A packing machine stands on M16 levelling studs that pass upright through its base rails, 40 mm from each rail's open end. The rail is an 80 mm square stainless tube with 4 mm walls and a 17.5 mm hole in its top and bottom, and a nut 24 mm across flats clamps it from above and from below with up to 30 kN. Design the part inside the rail that keeps this clamping from crushing it. It goes in through the open end before that is capped, and the floor is sometimes wet. 48 are needed a year.

The clamp force has to pass from nut to nut without bending the rail's walls, so the part is a plain column round the stud. The rail is 72 mm high inside. A sleeve of that length would have no play to slide in with, so this one is 0.2 mm shorter, at 71.8 mm; the nuts easily draw the walls on to it. Square tube of this size can be half a millimetre or more off its nominal height, which would jam the sleeve or leave it too short to help. So measure the rail inside at each hole, and cut that sleeve 0.2 mm under what you find.

A 25 mm tube with 4 mm wall leaves a 17 mm bore, half a millimetre clear of the stud all round. Its outside is just wider than the nut's flats, so the force goes straight down. The section is 264 mm², and 30 kN gives 114 N/mm², against about 205 for 304 stainless.

It is sawn from stock tube and deburred, with no other work. Square ends matter most, since they carry the load. Stainless matches the rail, so the sleeve can be tacked in place through the open end and won't rust where nobody can see it.

CAD program (CadQuery, mm):

```python
"""Rail sleeve. Keeps a foot's nuts from crushing the rail."""

import cadquery as cq

RAIL_SLEEVE_D = 25
RAIL_S = 80
RAIL_WALL = 4
RAIL_SLEEVE_PLAY = 0.2  # cut each sleeve this much under its rail's measured inside height

d = RAIL_SLEEVE_D
thickness = RAIL_WALL
length = RAIL_S - 2 * RAIL_WALL - RAIL_SLEEVE_PLAY

result = (
    cq.Workplane("XY")
    .circle(d / 2)
    .circle(d / 2 - thickness)
    .extrude(length)
)
```
